Between a vertical hydraulic cylinder and the blade beam of a concrete screed sits this connecting piece. The cylinder's rod ends in a flat shoulder, which is the datum, with an M20 × 2.5 stud 26 mm long below it. A 16 mm pin lies 60 mm below the datum, along the direction of travel, and passes through two lugs on the beam that stand 41.5 mm apart; their holes are level slots, which let it shift 5 mm to either side. The pad that carries the lugs on the beam has its top 127 mm below the datum. The blade tilts by up to 3° on the pin. The cylinder pushes or pulls with 3.5 kN, in wet slurry. Every machine has two, so plan for 100 a year.

A solid block is enough here: sawn from 40 mm flat bar, then reamed and tapped. 6061-T6 is light. Anodising keeps off the weather but not wet concrete, whose alkali (about pH 12 to 13) eats the oxide and then the metal. So the outside also gets epoxy paint, about 0.1 mm thick, with the rod's seat, the thread and the pin's hole masked. The pin's hole is greased, and slurry is rinsed off before it sets.

The lugs' 41.5 mm gap sets the 40 mm thickness and leaves 0.75 mm on each side before paint, so the blade can tilt and slide a little without jamming. The other width is 40 mm too, which leaves 10 mm beside the stud's thread.

The thread is tapped 30 mm deep, so the 26 mm stud cannot bottom before the rod's shoulder seats. Aluminium threads are weak, and the full stud length makes up for that. Thread lock keeps the rod, which can turn in its cylinder, from unscrewing as the machine shakes. The core hole ends above the pin's hole, with about 10 mm of metal between. Below the pin the block goes on for 20 mm, which makes it 80 mm high, well clear of the beam. The pin presses with only 3,500 / (16 × 40) = 5.5 MPa.

The part in CadQuery (millimetres):

```python
"""Support shoe."""

import cadquery as cq

PIN_D = 16
SHOE_T, SHOE_H, SHOE_TOP, SHOE_END, BLADE_PIN_Z, STUD_D, STUD_L = 40, 80, 355, 20, 295, 20, 26
SHOE_TAP = (STUD_L + 4, STUD_L + 10)
PITCH = {6: 1, 8: 1.25, 10: 1.5, 12: 1.75, 16: 2, 20: 2.5}


def tap(size, pitch, start, depth, drilled):
    """A blind thread with its core hole."""
    core = round(size - pitch + 0.01, 1)
    return (
        cq.Workplane("XZ", origin=start)
        .polyline([
            (0, 0),
            (size / 2, 0),
            (size / 2, -depth),
            (core / 2, -depth),
            (core / 2, -drilled),
            (0, -drilled - 0.3 * core),
        ])
        .close()
        .revolve(360, (0, 0), (0, 1))
    )


studs = [0]

part = (
    cq.Workplane("XY")
    .box(SHOE_T, studs[-1] + 2 * SHOE_END, SHOE_H, centered=(True, False, False))
    .translate((0, -SHOE_END, -SHOE_H))
)
pin_hole = (
    cq.Workplane("YZ", origin=(-SHOE_T / 2, 0, BLADE_PIN_Z - SHOE_TOP))
    .circle(PIN_D / 2)
    .extrude(SHOE_T)
)
part = part.cut(pin_hole)
for y in studs:
    part = part.cut(tap(STUD_D, PITCH[STUD_D], (0, y, 0), *SHOE_TAP))

result = part
```
